- Mounts a twin-wheel caster under a load-carrying robot's suspension. One design must suit both kinds of carrier.
- Datum: the caster's swivel axis; u across the robot, v along it, in mm.
- Below: the caster's plate, 100 (u) × 80 (v) × 6, with four M8 screws at u ±40, v ±30.
- Above, carrier A: a 15 mm plate on edge, u 46 to 61, resting from v −40 to 6.
- Above, carrier B: a 12 mm plate on edge along v = 0, from u −50 to 28.
- Between the caster's plate and the carrier there are 10 mm.
- Load, upward at the caster's wheels, which trail the axis by 20 mm and swing all round it: up to 1,400 N on carrier A, 2,100 N on carrier B.
- The caster must unscrew from below.
- Quantity: 4,000 a year.

Carrier A decides the shape, because it stands beside the caster's middle. The pad covers the caster's 100 × 80 mm plate and grows an ear to u 67. That leaves 6 mm outside the carrier for a weld. Along v the ear runs to 16, which is 10 mm past the carrier's end, and then slopes back to the plate's outline. Carrier B crosses the middle and needs nothing extra, so one blank serves all four places.

It is 10 mm S355, laser-cut, tapped and welded to its carrier. At carrier A's inner face the load bends it over 46 mm of width, and most when the wheels have swung to u −20: 1,400 × (46 + 20) / (46 × 10² / 6) = 121 MPa, far below yield.

The four M8 threads run through the full 10 mm, so the caster's screws go in from below and need no nuts. The thread at u 40, v −30 ends only 2 mm from carrier A's inner face. A weld along that whole face would flow into it, so there the weld runs only from v −20 to 6 and stops 6 mm short of the thread. That is enough, because the load presses the pad against this face's lower edge. The pull falls on the outer weld, which runs the full 46 mm: 1,400 × (46 + 20) / 15 = 6,160 N, or 45 MPa in a throat of 3 mm.

CAD program (OpenSCAD, mm):

```openscad
// Caster pad.

$fn = 96;

SIDES = [-1, 1];  // left, right
PLATE = 10;
ROCKER_X = 256;
ROCKER_T = 15;
CASTER_REAR_X = 210;
CASTER_PAD_T = PLATE;
// the usual caster plate, and the spacing of its screws
CASTER_PLATE = [100, 80, 6];
CASTER_PITCH = [80, 60];
CASTER_PAD_REACH = ROCKER_X + ROCKER_T + 6 - CASTER_REAR_X;
eps = 0.01;

function corners(width, depth, about = [0, 0]) =
    [for (i = SIDES, j = SIDES) about + [i * width / 2, j * depth / 2]];

function xy(p) = [p[0], p[1]];
function unit(v) = v / norm(v);

// Centre of the arc that rounds corner p, between the corners before and after it.
function arc_centre(before, p, after) =
    let (a = unit(xy(before) - xy(p)), b = unit(xy(after) - xy(p)))
    xy(p) + (a + b) * p[2] / abs(cross(a, b));

// A convex outline through corners [u, v, radius].
module shape(points) {
    n = len(points);
    hull()
        for (i = [0 : n - 1])
            translate(arc_centre(points[(i + n - 1) % n], points[i], points[(i + 1) % n]))
                circle(r = points[i][2]);
}

// Cutters for holes through the pad.
module holes(spots, d) {
    for (spot = spots)
        translate([spot[0], spot[1], -eps])
            cylinder(d = d, h = CASTER_PAD_T + 2 * eps);
}

CASTER_SCREWS = corners(CASTER_PITCH[0], CASTER_PITCH[1]);

x = CASTER_PLATE[0] / 2;
y = CASTER_PLATE[1] / 2;

module pad() {
    difference() {
        linear_extrude(height = CASTER_PAD_T)
            shape([[-x, -y, 8], [CASTER_PAD_REACH, -y, 3], [CASTER_PAD_REACH, 16, 8], [x, y, 8], [-x, y, 8]]);
        holes(CASTER_SCREWS, 8);  // on carrier A's inner face the weld runs only from v -20 to 6, clear of the thread at (40, -30)
    }
}

pad();
```
